- Removable lid over a slot in an upright partition. On the lid's side is filtered air at 375 Pa; behind the slot runs a dusty cable way.
- Datum: middle of the slot, which is 90 wide and 1080 high.
- M5 threads in the partition: two columns at ±60, seven rows at 185 pitch.
- Soft sponge between lid and partition is squeezed from 5 to 3 over sleeves at the screws. It pushes back with about 8 kPa.
- Free width on the partition: 78 to one side of the datum, where a sealant fillet begins, 80 to the other.
- The lid is brought in through an opening of 640 x 1180.
- Opened only for wiring. Must not shed particles.
- 240 a year.

The air pressure pushes this lid on to its seal, so the sponge is the real load. A flat plate will do, without folds that would collect dust.

It is 150 x 1140, which laps the slot by 30 all round and puts every screw in the middle of the lap. It keeps 3 mm from the nearer neighbour, the sealant fillet, and passes the 1180 opening.

Thickness follows from the 185 screw pitch. A 30 mm strip of sponge pushes with 0.24 N/mm. Taken as fixed at the screws, 1.5 mm steel bows by 0.24 x 185⁴/(384 x 210000 x 8.4) = 0.4 mm between them, and at least 1.6 of the 2 mm squeeze is left.

I laser cut it from DC01 with fourteen 5.5 holes and 5 mm corner radii, then powder-coat it, since it stands in filtered air.

The part in CadQuery (millimetres):

```python
"""Hatch. Lid on the slot in the partition through which the riser is coated and wired"""

import cadquery as cq

PANEL = 1.5
CLEAR = {3: 3.4, 4: 4.5, 5: 5.5, 6: 6.6, 8: 9}
PANEL_R = 5  # corners of screwed panels and of their openings

GASKET_W = 30
HATCH_W = 90
HATCH_H = 1080

result = (
    cq.Workplane("XY")
    .box(HATCH_W + 2 * GASKET_W, HATCH_H + 2 * GASKET_W, PANEL, centered=(True, True, False))
    .edges("|Z")
    .fillet(PANEL_R)
    .copyWorkplane(cq.Workplane("XY", origin=(0, 0, PANEL)))
    .rarray(HATCH_W + GASKET_W, 185, 2, 7)
    .hole(CLEAR[5])
)
```
